Please design the piece that holds the wrist servo at the end of a small arm's forearm. Zero is on the wrist axis; y runs along it toward the horn, x toward the hand, z up.

The servo's ears seat at y = 11.5, with M3 holes at x = −34.9 and 14.7, z = ±5. Its case spans x −30.3 to 10.1 and z ±10, and reaches back to y = −15.2. The far pivot is an M3 screw on the axis; its spacer bears on your piece at y = −25.9. The forearm ends in a flat foot, 25 mm wide about y = 0, at z = 13.5 from x = −42 to −11, with M2 holes at y = 0, x = −30.5 and −16.5. Behind x = −38.1 the foot curves down into its upright.

The hand swings ±90°. Between y = −19.5 and 4 it carries a part that sweeps everything in front farther than 16.8 mm from the axis. The servo stalls at 0.94 N m. Indoors, wiped clean; ten a year.

Ears, forearm foot and far pivot lie in three planes, so a channel with two bends joins them. It is laser-cut from 1.52 mm 5052-H32 sheet.

The side plate's inner face is at z = 12, 2 mm clear of the servo. Two tabs carry the ears, with a gap between them for the case. The far wall narrows to a rounded end about the axis and takes a clinch nut for the pivot screw. Its hole is drilled after bending, so bend error doesn't tilt the axis.

The hand's sweep decides the front edge. Up to y = 4.6 the plate stops at x = 9.5, where its outer corner is √(9.5² + 13.5²) = 16.5 mm from the axis.

At stall an ear pulls 0.94 / 0.0495 = 19 N. The weakest place is the 2.9 mm neck beside the front ear. A lever of 5.2 mm bends it to about 90 MPa, and twist adds to that, still below yield. The plate also has a round group of five holes.

CAD program (FreeCAD, mm):

```python
"""Wrist bracket."""

import FreeCAD as App
import Part
from FreeCAD import Vector
import math

CLEAR = {2: 2.4, 3: 3.4, 4: 4.5, 5: 5.5}
CLINCH_HOLE = 4.2
SHEET, BEND_R = 1.52, 1.6
FOREARM = 187
# the servo
LENGTH, WIDTH, EARS = 40.4, 20, 54.5
PITCH_X, PITCH_Y = 49.5, 10
NOSE, HORN_TOP = 10.1, 16.5
HORN_PCD = 16.6
DISC_D = 24
FORK, BACK, PLATE = 56, 2.1, 12  # fork's inner width, back wall to the far cheek, side plate's inner face
TUBE_L = 113
TUBE_START = 29
HUB_T = 3
ANGLE_SCREWS = (11.5, 25.5)


def block(x, y, z):
    """A box between two values on each axis."""
    return Part.makeBox(x[1] - x[0], y[1] - y[0], z[1] - z[0], Vector(x[0], y[0], z[0]))


def both(width):
    return -width / 2, width / 2


def grid(a, b):
    return [(u, v) for u in both(a) for v in both(b)]


def drill(d, at, way):
    """A cutter through the sheet, from a place on a face that looks along way."""
    return Part.makeCylinder(d / 2, SHEET + 2, at + way, way * -1)


def bent_line(points, radius):
    """Edges along the points, with an arc at each square corner."""
    edges, start = [], points[0]
    for before, corner, after in zip(points, points[1:], points[2:]):
        a = (before - corner).normalize()
        b = (after - corner).normalize()
        p, q = corner + a * radius, corner + b * radius
        middle = corner + (a + b) * (radius * (1 - math.sqrt(0.5)))
        edges += [Part.LineSegment(start, p).toShape(), Part.Arc(p, middle, q).toShape()]
        start = q
    return edges + [Part.LineSegment(start, points[-1]).toShape()]


def strip(inner, outer, length):
    """A bent strip along x, between the lines of its inside and outside faces."""
    edges = bent_line(inner, BEND_R)
    edges.append(Part.LineSegment(inner[-1], outer[-1]).toShape())
    edges += bent_line(outer[::-1], BEND_R + SHEET)
    edges.append(Part.LineSegment(outer[0], inner[0]).toShape())
    return Part.Face(Part.Wire(edges)).extrude(Vector(length, 0, 0))


def cradle():
    """The bracket that holds a servo by its ears, with a clinch nut's hole in line with the output."""
    middle = NOSE - LENGTH / 2
    rear, front = [middle + x for x in both(max(EARS, PITCH_X + CLEAR[3] + 3))]
    ear_plane = FORK / 2 - HORN_TOP
    wall = BACK + SHEET - FORK / 2  # y of the inner face of the wall that carries the far pivot
    bend = BEND_R + 0.9

    # Tabs under the servo's ears, side plate and back wall
    inner = [
        Vector(rear, ear_plane - SHEET, -WIDTH / 2),
        Vector(rear, ear_plane - SHEET, PLATE),
        Vector(rear, wall, PLATE),
        Vector(rear, wall, -DISC_D / 2),
    ]
    outer = [
        Vector(rear, ear_plane, -WIDTH / 2),
        Vector(rear, ear_plane, PLATE + SHEET),
        Vector(rear, wall - SHEET, PLATE + SHEET),
        Vector(rear, wall - SHEET, -DISC_D / 2),
    ]
    body = strip(inner, outer, front - rear)
    body = body.cut(block((NOSE - LENGTH - 0.4, NOSE + 0.4), (ear_plane - SHEET - bend, ear_plane + 1), both(80)))  # the case passes here

    # the back wall tapers round the pivot
    y = wall + 0.1
    depth = SHEET + 0.2
    waste = block((rear, front), (y - depth, y), (PLATE - bend - 42, PLATE - bend))
    disc = Part.makeCylinder(DISC_D / 2 - 0.5, depth, Vector(0, y, 0), Vector(0, -1, 0))
    outline = [(0, -11.5), (rear, PLATE - 8), (rear, PLATE), (front, PLATE), (front, PLATE - 8), (8.1, -8.1), (0, -11.5)]
    taper = Part.Face(Part.makePolygon([Vector(x, y, z) for x, z in outline])).extrude(Vector(0, -depth, 0))
    body = body.cut(waste.cut(disc).cut(taper))

    along_y = Vector(0, 1, 0)
    for x, z in grid(PITCH_X, PITCH_Y):
        body = body.cut(drill(CLEAR[3], Vector(middle + x, ear_plane, z), along_y))
    return body.cut(drill(CLINCH_HOLE, Vector(0, wall, 0), along_y))


def hub_pattern(at, centre=8):
    up = Vector(0, 0, 1)
    r = HORN_PCD / 2
    holes = [drill(centre, at, up)]
    for x, y in ((r, 0), (0, r), (-r, 0), (0, -r)):
        holes.append(drill(CLEAR[2], at + Vector(x, y, 0), up))
    return holes


WRIST_ANGLE_AT = TUBE_START + TUBE_L + HUB_T - FOREARM

bracket = cradle()
bracket = bracket.cut(block((9.5, 20), (-40, 4.6), both(40)))  # the part that the hand carries swings past here
for x in ANGLE_SCREWS:
    bracket = bracket.cut(drill(CLEAR[2], Vector(WRIST_ANGLE_AT + x, 0, PLATE + SHEET), Vector(0, 0, 1)))
for hole in hub_pattern(Vector(-2, -7, PLATE + SHEET)):
    bracket = bracket.cut(hole)

result = bracket.removeSplitter()
Part.show(result)
```
